A drone's battery lid lies on a ledge in the top of the body, and it must not rattle against it while the rotors run.
1. The ledge measures 113 × 261 mm outside, with 4 mm corners. The opening inside it is 106 × 254 mm and must stay free for the battery.
2. The lid measures 112 × 260 mm. Closed, its underside lies 2 mm above the ledge.
3. Two toes hold the lid's front edge and one thumb screw near the rear draws it down, so the whole ring may push back with no more than 15 N.
4. The body is vented; no water seal is asked for.
5. The piece stays on the ledge when the lid is off. Outdoor use, 0 to 40 °C.

The lid is held only near its ends, and a stiff seal would bow it between them, so the ring has to be soft. I take foam that presses with about 4 kPa, 3 mm thick. The 2 mm gap squeezes it by a third, which keeps it in touch where lid or ledge is a little uneven.

The ring is 112 × 260 mm outside, like the lid, and 106.2 × 254.2 mm inside, so it ends 0.1 mm short of the opening. That leaves a strip 2.9 mm wide. Its area is about 732 × 2.9 = 2,120 mm², and it pushes back with 8.5 N.

It is laser-cut in one piece, with no joint to come apart, and glued to the ledge.

The model, in CadQuery:

```python
"""Hatch gasket."""

import cadquery as cq

HATCH_W = 113
HATCH_L = 261
HATCH_Y = 4.5
HATCH_R = 4
HATCH_GAP = 0.5
LEDGE_W = 3.5
GASKET_T = 3


def hatch_block(inset):
    return (
        cq.Workplane("XY", origin=(0, HATCH_Y, 0))
        .rect(HATCH_W - 2 * inset, HATCH_L - 2 * inset)
        .extrude(GASKET_T)
        .edges("|Z")
        .fillet(max(HATCH_R - inset, 1.5))
    )


result = hatch_block(HATCH_GAP).cut(hatch_block(LEDGE_W - 0.1))
```
